Mount a spinning lidar on a robot's top deck, with its heading repeatable each time it is refitted.

The lidar weighs 0.83 kg, is 103.3 mm across and gives off 8 W, mostly through its flat base. On the base's axis is a 1/4-20 UNC thread, 8 mm deep. Two locating holes for 4 mm pins, 5.5 mm deep, lie 88.9 mm apart on the x axis. The lidar screw is 11.1 mm long under an 11.1 mm head.

The deck is 2 mm aluminium with a 70 mm hole in the middle, through which the lidar screw is reached. Four M3 x 8 screws come up through it on an 84 mm circle, at 45 degrees to x, with 2.2 mm of washers under their heads. They must not touch the lidar. Your part goes between the two and should not stand out past the lidar. We need 5 a year.

The part bridges a 70 mm hole, holds two pins square and passes heat outward, so it is a solid plate of 6061-T6. Milling all the holes in one set-up keeps the pins true to the centre, and five a year justify no tooling.

Thickness follows from the screws. The M3 screws reach 8 - 2.2 - 2 = 3.8 mm into the plate, so 4.5 mm gives them full thread and keeps their tips off the lidar. The centre screw still has 6.6 mm in the lidar's 8 mm thread.

The diameter is 103 mm, just inside the lidar's. A ring from 35 mm radius outward lies on the deck and leads the heat into it.

The pin holes are 3.97 mm for a press fit, and the centre hole is 6.8 mm, so the pins alone locate. Four 24 mm windows on a 52 mm circle save weight. They leave spokes nearly 13 mm wide and a solid seat for the screw's head.

The part in CadQuery (millimetres):

```python
"""Lidar adapter. Carries the lidar's two pins and centre screw, and leads its heat into the deck."""

import cadquery as cq

LIDAR_PINS = 88.9
PIN_D = 4
PIN_PRESS = 0.03
ADAPTER_D, ADAPTER_T, ADAPTER_PCD, ADAPTER_BORE = 103, 4.5, 84, 6.8
ADAPTER_WINDOW_D, ADAPTER_WINDOW_PCD, ADAPTER_EDGE = 24, 52, 0.3

adapter = (
    cq.Workplane("XY")
    .circle(ADAPTER_D / 2)
    .extrude(ADAPTER_T)
    .edges("%CIRCLE")
    .chamfer(ADAPTER_EDGE)
)

ADAPTER_HOLES = cq.Workplane("XY").polarArray(ADAPTER_PCD / 2, 45, 360, 4).circle(1.5).extrude(ADAPTER_T)
ADAPTER_WINDOWS = (
    cq.Workplane("XY")
    .polarArray(ADAPTER_WINDOW_PCD / 2, 0, 360, 4)
    .circle(ADAPTER_WINDOW_D / 2)
    .extrude(ADAPTER_T)
)
PIN_HOLES = (
    cq.Workplane("XY")
    .polarArray(LIDAR_PINS / 2, 0, 360, 2)
    .circle((PIN_D - PIN_PRESS) / 2)
    .extrude(ADAPTER_T)
)

result = (
    adapter
    .cut(cq.Workplane("XY").circle(ADAPTER_BORE / 2).extrude(ADAPTER_T))
    .cut(PIN_HOLES)  # reamed for the pins
    .cut(ADAPTER_HOLES)  # M3
    .cut(ADAPTER_WINDOWS)
)
```
